Where a pump motor's boss comes up through the cover of a submerged housing, an O-ring lies round it in an open groove. This part shuts the groove.
- Boss: 24 mm across. Its end stands 3 mm above the groove's face and must stay in the water, which cools the motor.
- Groove: 28 mm outside diameter, 3.3 mm deep, ring 24 x 2.5 mm.
- Four 2.9 mm thread-forming screws with 5.5 mm heads, at ±12.5 mm in both directions from the boss's axis.
- The supporting face is about 35 x 41 mm.
- The impeller's hub turns 4.5 mm above that face.
- Pool water with chlorine and salt.
- Volume: 200,000 a year.

A flat part with five holes, wanted by the hundred thousand, is a stamping: pierced, then blanked. I choose aluminium 5052-H32, which stands salt water well, then tumble it and anodise it.

The bore is 24.2 mm, 0.1 mm clear of the boss all round. It covers the groove almost to its inner edge, so the ring can't creep out, yet leaves the boss's end open to the flow.

At 3 mm the plate lies level with the boss and 1.5 mm below the impeller's hub. The screw holes are 3.4 mm, wider than the sheet is thick, so the punches last. Between each hole and the bore 3.9 mm of metal remains. The outline is 38 x 43 mm with 1.5 mm corners, and covers the whole supporting face.

CAD program (FreeCAD, mm):

```python
"""Clamp plate."""

import FreeCAD as App
import Part
from FreeCAD import Vector

PLATE_X, PLATE_Y, PLATE_T, PLATE_R = 19, 21.5, 3, 1.5
PLATE_BORE = 24.2
PLATE_HOLE = 3.4
CLAMP_SCREW = 12.5
CORNERS = [(sx, sy) for sx in (-1, 1) for sy in (-1, 1)]
CLAMP_SCREWS = [(sx * CLAMP_SCREW, sy * CLAMP_SCREW) for sx, sy in CORNERS]


def make_clamp_plate():
    """Shuts the pump O-ring's gland, and leaves the motor's boss in the water that cools it."""
    plate = Part.makeBox(2 * PLATE_X, 2 * PLATE_Y, PLATE_T, Vector(-PLATE_X, -PLATE_Y, 0))
    upright = [e for e in plate.Edges if e.BoundBox.ZLength > PLATE_T / 2]
    plate = plate.makeFillet(PLATE_R, upright)
    holes = [Part.makeCylinder(PLATE_BORE / 2, PLATE_T + 2, Vector(0, 0, -1))]
    for x, y in CLAMP_SCREWS:
        holes.append(Part.makeCylinder(PLATE_HOLE / 2, PLATE_T + 2, Vector(x, y, -1)))
    return plate.cut(holes)


result = make_clamp_plate()
Part.show(result)
```
